A small electric aircraft rests its tail on a ventral fin. A glass-fibre tube in the fin, 8 mm outside, ends inside the tail cone, and this part holds that end. Datum: the tube's top end, on its axis; "up" is along the tube, which leans 14° forward from plumb.

- Loads at the fin's foot, 207 mm below the datum: 50 N sideways, 100 N plumb upward. The fin's top is glued into the belly from 87 mm ahead of the datum to 77 behind it.
- Plywood plates 2 mm thick line both side walls. Their inner faces are 23.9 mm from the axis at the datum and close in toward the rear by 3° a side. Each has a slot 2.95 mm wide and 13.15 high, centred 13.5 below the datum.
- Room runs from 34 below to 10 above.
- Three motor leads of 4.5 mm, six servo wires of 1.2 mm and cooling air must pass aft.
- A 6 mm aerial runs parallel to the tube, 11.6 ahead of it.
- 1,000 a year.

Drift is the governing load: 50 N × 191 mm to the middle of the socket is 9.6 N m. Across plates 48 mm apart that becomes 200 N up on one and down on the other. So the part is a former across the cone, a 2.5 mm web with a flange at each side. A flange gives 28 x 10 mm of glue, loaded to about 0.7 MPa, and a 13 mm tab through each plate's slot backs the glue.

The socket is 32 mm deep with a wall of about 1.8 mm. The web crosses its top, so the upward load meets a stop. The tube's lean turns 24 N of that load aft, which would be 4.6 N m at the socket; the fin's seat in the belly lies straight above the foot and takes it. Two windows of 11.5 x 25.5 mm pass the leads and air. The flanges point aft, clear of the aerial.

Glass-filled nylon is injection-moulded in two plates. Three openings on alternate sides of the socket let the mould halves form the 8.1 mm bore without a slide.

CAD program (FreeCAD, mm):

```python
"""Fin support. A former across the tail cone, with a socket for the fin's spar. Its tabs pass through both tail reinforcements, and its flanges are glued to them.."""

import FreeCAD as App
import Part
from FreeCAD import Vector

LEFT, RIGHT = 1, -1
SIDES = (LEFT, RIGHT)
LEAST_DRAFT = 0.011
LENGTH = 1140
WEB = 2.5
GLUE = 0.05
SLOT_PLAY = 0.15
SLEEVE_WALL = 1.8
AVIONICS_END = 670
CONE = ((AVIONICS_END, 42, 136, 213), (LENGTH, 17.3, 184, 210))  # y, half width, floor, roof
TAIL_PLATE = 2
DECK = 260  # clear above the fuselage
AERIAL_LEAN = 14
FIN_SPAR, FIN_SPAR_FOOT = (8, 5, 195), (0, 1024, 12)  # outside, bore and length; it leans like the aerial
FIN_SUPPORT, FIN_WINDOW = (-32, 7), ((8, 19.5), (-25.5, 0))  # ends of the web along the spar, from its top; a window on each side for leads and air
FIN_FLANGE, FIN_TAB = ((-27, 1), 10, 21.3), (-20, -7)  # ends, length and inner face of each flange on the plywood; ends of the tab through it
AERIAL_WAY = App.Rotation(Vector(1, 0, 0), AERIAL_LEAN).multVec(Vector(0, 0, 1))
FIN_SUPPORT_PLANE = App.Placement(Vector(*FIN_SPAR_FOOT) + AERIAL_WAY * FIN_SPAR[2], App.Rotation(Vector(1, 0, 0), 90 + AERIAL_LEAN))  # y up the spar, z forward


def slab(xs, ys, zs, corner=0.0):
    """A block between three pairs of limits, with round corners about z."""
    block = Part.makeBox(*(abs(b - a) for a, b in (xs, ys, zs)), Vector(min(xs), min(ys), min(zs)))
    if not corner:
        return block
    return block.makeFillet(corner, [e for e in block.Edges if abs(e.tangentAt(e.FirstParameter).z) > 0.99])


def rod(start, way, d, length):
    return Part.makeCylinder(d / 2, length, start, way)


def both(half):
    return -half, half


def tapered(rows):
    """A bar along z through rectangles: z, half width, bottom, top."""
    wires = []
    for z, half, low, high in rows:
        corners = [Vector(-half, low, z), Vector(half, low, z), Vector(half, high, z), Vector(-half, high, z)]
        wires.append(Part.makePolygon(corners + corners[:1]))
    return Part.makeLoft(wires, True, True)


def socket_windows(start, way, length, bore):
    """Three windows on alternate sides of a socket, through which the mould's halves form its bore."""
    windows, half, third = [], bore / 2, length / 3
    up = Vector(0, 0, 1)
    across = up.cross(way)
    for k, side in enumerate((1, -1, 1)):
        corner = start + way * (k * third)
        points = [corner + across * y + up * z for y, z in ((-half, 0), (half, 0), (half + 0.15, side * 8), (-half - 0.15, side * 8))]
        outline = Part.Face(Part.makePolygon(points + points[:1]))
        windows.append(outline.extrude(way * (third + 3 * (k == 2))))
    return windows


def between_tail_walls(inset):
    """The tail cone's width, less an inset on each side, in the fin support's axes."""
    points = [Vector(half - inset, y, 0) for y, half, _, _ in CONE] + [Vector(inset - half, y, 0) for y, half, _, _ in CONE[::-1]]
    plan = Part.Face(Part.makePolygon(points + points[:1]))
    return plan.extrude(Vector(0, 0, DECK)).transformed(FIN_SUPPORT_PLANE.inverse().toMatrix())


((low, high), long, inner), (xs, ys) = FIN_FLANGE, FIN_WINDOW
wide, down, deep, bore = CONE[0][1], Vector(0, -1, 0), -FIN_SUPPORT[0], FIN_SPAR[0] + 2 * GLUE

support = tapered([(-z, wide, low + z * LEAST_DRAFT, high - z * LEAST_DRAFT) for z in (0, long)])
support = support.cut(tapered([(-z, inner + z * LEAST_DRAFT, low - 1, high + 1) for z in (0, long)]))
support = support.fuse(slab(both(wide), FIN_SUPPORT, both(WEB / 2))).removeSplitter()
support = support.common(between_tail_walls(TAIL_PLATE + GLUE))
support = support.fuse(slab(both(wide), FIN_TAB, both(WEB / 2)).common(between_tail_walls(SLOT_PLAY))).removeSplitter()
support = support.cut([slab([side * x for x in xs], ys, both(WEB), 2) for side in SIDES])
support = support.fuse(rod(Vector(), down, FIN_SPAR[0] + 2 * SLEEVE_WALL, deep)).removeSplitter()
support = support.cut(rod(Vector(), down, bore, 2 * deep))
support = support.cut(socket_windows(Vector(), down, deep, bore))

result = support.removeSplitter()
Part.show(result)
```
